The joints of our walking robot are supported on both sides of the servo. On the side away from the output, a fixed pivot on the case carries the link through the piece you design. It turns up to 90° each way, dry, under about 7 N radially.

Datum: the pivot's axis, in the plane of the link's inner face, z toward the link.

- Pivot: 4.5 mm diameter, ending at z = -0.9, with an M2 thread 5 mm deep.
- Case: its face is at z = -2.8, with a well 7.6 mm across and 1.3 mm deep round the pivot.
- Link: 1.5 mm sheet, 19.6 mm round end, four 2.2 mm holes on a 14 mm circle round an open eye of 6.8 mm or more. It slides on sideways, so nothing may stand above z = 0, and your piece must already be captive by then.

Bent links vary slightly in width. An assembly jig must be able to set the piece's angle. Number needed: 54,000 a year.

This piece is a plain bearing as well as a flange, so it is moulded in acetal, which runs dry on the pivot.

The bore is 4.7 mm, 0.1 mm clear all round. A 7 mm hub reaches 1 mm below the disc into the case's well and brings the bearing length to 2.0 mm. The pressure is 7 N / (4.5 × 2.0) = 0.8 MPa, which is light.

A washer-head screw in the pivot, with a head of 6.2 × 0.8 mm, keeps the disc captive. The head lies in a 6.8 mm recess, 0.1 mm below the face, so the link slides over it. The recess is 1.2 mm deep, which leaves 0.3 mm of end play to take up the width of a bent link.

Four cored 1.6 mm holes in the 2.5 mm disc take thread-forming screws. Pockets between them even out the wall. A notch in the rim, 1.5 mm wide, gives the jig its angle, and a 0.3 mm chamfer leads the link on.

CAD program (FreeCAD, mm):

```python
"""Idler disc. Its outer face lies on z = 0, the hub below."""

import math

import FreeCAD as App
import Part
from FreeCAD import Vector

M2_PILOT = 1.6
PIVOT_D, PIVOT_END, PIVOT_PLAY, END_PLAY = 4.5, -16.6, 0.1, 0.3  # the end play takes up the width of a bent fork
FORK_IN = 17.5  # half the inside width of the fork (the bent link); PIVOT_END counts from the same middle, so the pivot ends 0.9 below z = 0
DISC_D, DISC_T, DISC_CIRCLE = 19.6, 2.5, 14.0
POCKET_R, POCKET_W, POCKET_ARC, POCKET_DEPTH, DISC_FILLET = 6.9, 3.4, 12.0, 1.4, 0.5  # coring under the forks
IDLER_RECESS = 6.8  # the washer head lies sunk in it, so that the idler is captive before the fork slides over it
IDLER_HUB_D, IDLER_HUB_H = 7.0, 1.0
IDLER_NOTCH = (1.2, 1.5)  # the assembly jig clocks the idler by it


def polar(radius, angle):
    a = math.radians(angle)
    return Vector(radius * math.cos(a), radius * math.sin(a), 0)


def disc_holes():
    return [polar(DISC_CIRCLE / 2, 90 * k) for k in range(4)]


def disc_pockets():
    """The coring between a disc's screw holes, under z = 0."""
    start, end = 45 - POCKET_ARC / 2, 45 + POCKET_ARC / 2
    inner, outer = POCKET_R - POCKET_W / 2, POCKET_R + POCKET_W / 2
    start_tip = polar(POCKET_R, start) + polar(POCKET_W / 2, start - 90)
    end_tip = polar(POCKET_R, end) + polar(POCKET_W / 2, end + 90)
    slot = Part.Wire([
        Part.Arc(polar(outer, start), polar(outer, 45), polar(outer, end)).toShape(),
        Part.Arc(polar(outer, end), end_tip, polar(inner, end)).toShape(),
        Part.Arc(polar(inner, end), polar(inner, 45), polar(inner, start)).toShape(),
        Part.Arc(polar(inner, start), start_tip, polar(outer, start)).toShape(),
    ])
    pocket = Part.Face(slot).extrude(Vector(0, 0, -POCKET_DEPTH))
    floor_edges = [e for e in pocket.Edges if e.CenterOfMass.z < -POCKET_DEPTH + 1e-4]
    pocket = pocket.makeFillet(DISC_FILLET, floor_edges)
    return [pocket.rotated(Vector(0, 0, 0), Vector(0, 0, 1), 90 * k) for k in range(4)]


disc = Part.makeCylinder(DISC_D / 2, DISC_T, Vector(0, 0, -DISC_T))
rim = [e for e in disc.Edges if e.CenterOfMass.z > -1e-4]
disc = disc.makeChamfer(0.3, rim)  # lead-in for the fork

hub_end = Vector(0, 0, -DISC_T - IDLER_HUB_H)
hub = Part.makeCylinder(IDLER_HUB_D / 2, DISC_T + IDLER_HUB_H, hub_end)
disc = disc.fuse(hub).removeSplitter()

notch = Part.makeBox(*IDLER_NOTCH, DISC_T,
                     Vector(-DISC_D / 2 - IDLER_NOTCH[0] / 2, -IDLER_NOTCH[1] / 2, -DISC_T))
disc = disc.cut(notch).removeSplitter()

pivot_r = (PIVOT_D + 2 * PIVOT_PLAY) / 2
sink_r = PIVOT_D / 2 + 0.4
disc = disc.cut(Part.makeCylinder(pivot_r, DISC_T + IDLER_HUB_H, hub_end))
disc = disc.cut(Part.makeCone(sink_r, pivot_r, sink_r - pivot_r, hub_end))  # 90 degrees

recess_depth = FORK_IN + PIVOT_END + END_PLAY
disc = disc.cut(Part.makeCylinder(IDLER_RECESS / 2, recess_depth, Vector(0, 0, -recess_depth)))

for pocket in disc_pockets():
    disc = disc.cut(pocket)

for p in disc_holes():  # cored, for thread-forming screws
    disc = disc.cut(Part.makeCylinder(M2_PILOT / 2, DISC_T + 2, p - Vector(0, 0, DISC_T + 1)))

result = disc.removeSplitter()
Part.show(result)
```
